The lower edge of a round pool's steel wall needs a rail that keeps it on its circle. Fourteen lengths make the ring, one for every 25.714°; that is 112,000 a year.

The wall is 0.6 mm thick with its inner face at radius 3200 mm. Where its ends lap, it reaches 1.3 mm outward from that face. The ring of wall carries the water's thrust itself, so the rail only locates it and bears its weight, about 90 N a length.

Under the middle of each length lies a plate whose folds grip an outside width of 8.5 mm, centred on radius 3200 mm, and spring the sides inward by 0.2 mm. At each joint a plastic connector hooks over the rail's sides 16.5 mm above its underside. The connector has two end stops, 9.5 mm over their outer faces, which the rail's ends meet. The rail lies on damp soil for years.

A plain channel does all of this: its back carries the wall's edge and its legs locate it. I make it from 0.8 mm galvanised steel, which stands damp ground, and curve it to 3200 mm. The section is constant, so it can be made in long lengths and cut.

Outside it is 8.5 mm wide for the plate's folds and 16 mm high, which leaves the connector's hooks 0.5 mm of play. The legs are thin enough to spring by the 0.2 mm asked.

The slot is 6.9 mm wide. From the wall's inner face there are 3.45 mm to the outer leg, so the 1.3 mm lap passes with 2.15 mm to spare.

A full share of the ring is 1436 mm of arc. Each length is 10 mm shorter, 1426 mm, so the connector's stops, 9.5 mm overall, fit between two ends with 0.5 mm left over.

The model, in FreeCAD:

```python
"""Track."""

import math

import FreeCAD as App
import Part
from FreeCAD import Vector

R = 3200
BAYS = 14
BAY = 360 / BAYS
RAIL_W, RAIL_H = 8.5, 16  # outside width and height; the plate's folds grip the width
TRACK_T = 0.8
TRACK_GAP = 10
TRACK_ARC = BAY - math.degrees(TRACK_GAP / R)
w = RAIL_W
h = RAIL_H
t = TRACK_T
angle = TRACK_ARC
r = R

profile = Part.makePolygon(
    [
        Vector(r - w / 2, 0, 0),
        Vector(r + w / 2, 0, 0),
        Vector(r + w / 2, 0, h),
        Vector(r + w / 2 - t, 0, h),
        Vector(r + w / 2 - t, 0, t),
        Vector(r - w / 2 + t, 0, t),
        Vector(r - w / 2 + t, 0, h),
        Vector(r - w / 2, 0, h),
        Vector(r - w / 2, 0, 0),
    ]
)
result = Part.Face(profile).revolve(Vector(0, 0, 0), Vector(0, 0, 1), angle)
Part.show(result)
```
